- Job: the only control of a floor robot. It passes a finger's push to a latching switch below.
- Datum: top of the switch's plunger at rest, heights upward.
- Plunger: 3.0 × 2.5 mm, travels 2.5 down. The switch's body starts at -5.5.
- Sleeve in the shell around the button: lower edge at +2.5, bore 18.2 there and 18.0 at +8; the shell's top is at +9.
- A metal disc, 17 across and 0.5 thick, is glued on top, with its underside at +9.5.
- The button goes on before the shell and must not come out through the sleeve.
- Load: about 3 N by finger, often off centre. Indoors, dry.
- 100,000 a year.

The button has to ride on the plunger, stay in the shell and carry a flat disc. I mould it in ABS as a hollow cap with a top 1.5 mm thick.

The cap is 17 mm across at the top and 17.2 at its flange, which leaves 0.5 all round in the sleeve, so an off-centre push doesn't jam it. The flange is 20 across, wider than the 18.2 bore, and sits 0.5 below the sleeve: the shell keeps the button in.

A 6 mm stem reaches down to -2.5. Its socket is 2.96 × 2.46 and 2.5 deep, a light push fit on the plunger. Fully pressed, the stem ends at -5.0, still 0.5 above the switch. A 2 mm core above the socket hollows the stem up to the top, so no solid lump stands under the disc. The stem's wall is still 2.1 thick there, against 1.5 for the top, so the face can sink slightly in a ring round the core. The metal disc spans that ring and the glue fills it.

CAD program (CadQuery, mm):

```python
"""Button. The brief's datum, the top of the plunger at rest, is at z = 70 here; z points up."""

import math
import cadquery as cq

RIB_DRAFT = 0.6
PILOT_D = 2.0
BOSS_D = 6.0
HEIGHT = 80
BUTTON_D = 17
BOARD_Z = 54.4
BOARD_T = 1.6
BOARD_TOP = BOARD_Z + BOARD_T
SWITCH = 8.5
STROKE = 2.5
SPARE_STROKE = 0.5
PLUNGER_Z = 70


def lean(height, angle):
    return abs(height) * math.tan(math.radians(angle))


def turned(*profile):
    """A profile of (radius, height) revolved about z."""
    return cq.Workplane("XZ").polyline(profile).close().revolve(360, (0, 0, 0), (0, 1, 0))


def post(d, root, tip, angle=RIB_DRAFT):
    """A round post or core pin, d across at its tip."""
    return turned((0, root), (d / 2 + lean(tip - root, angle), root), (d / 2, tip), (0, tip))


top, flange, foot = HEIGHT - 0.5, PLUNGER_Z + 2, BOARD_TOP + SWITCH + STROKE + SPARE_STROKE
button = turned((0, top), (BUTTON_D / 2, top), (BUTTON_D / 2 + 0.1, flange), (BUTTON_D / 2 + 1.5, flange), (BUTTON_D / 2 + 1.5, flange - 1.4),
                (BUTTON_D / 2 - 1.3, flange - 1.4), (BUTTON_D / 2 - 1.45, top - 1.5), (0, top - 1.5))
button = button.union(post(BOSS_D, top - 1.5, foot))  # stem with a socket for the switch's plunger
button = button.cut(cq.Workplane("XY", origin=(0, 0, foot)).rect(2 * 1.48, 2.46).extrude(PLUNGER_Z - foot))
button = button.cut(post(PILOT_D, PLUNGER_Z, top - 1.5))

result = button
```
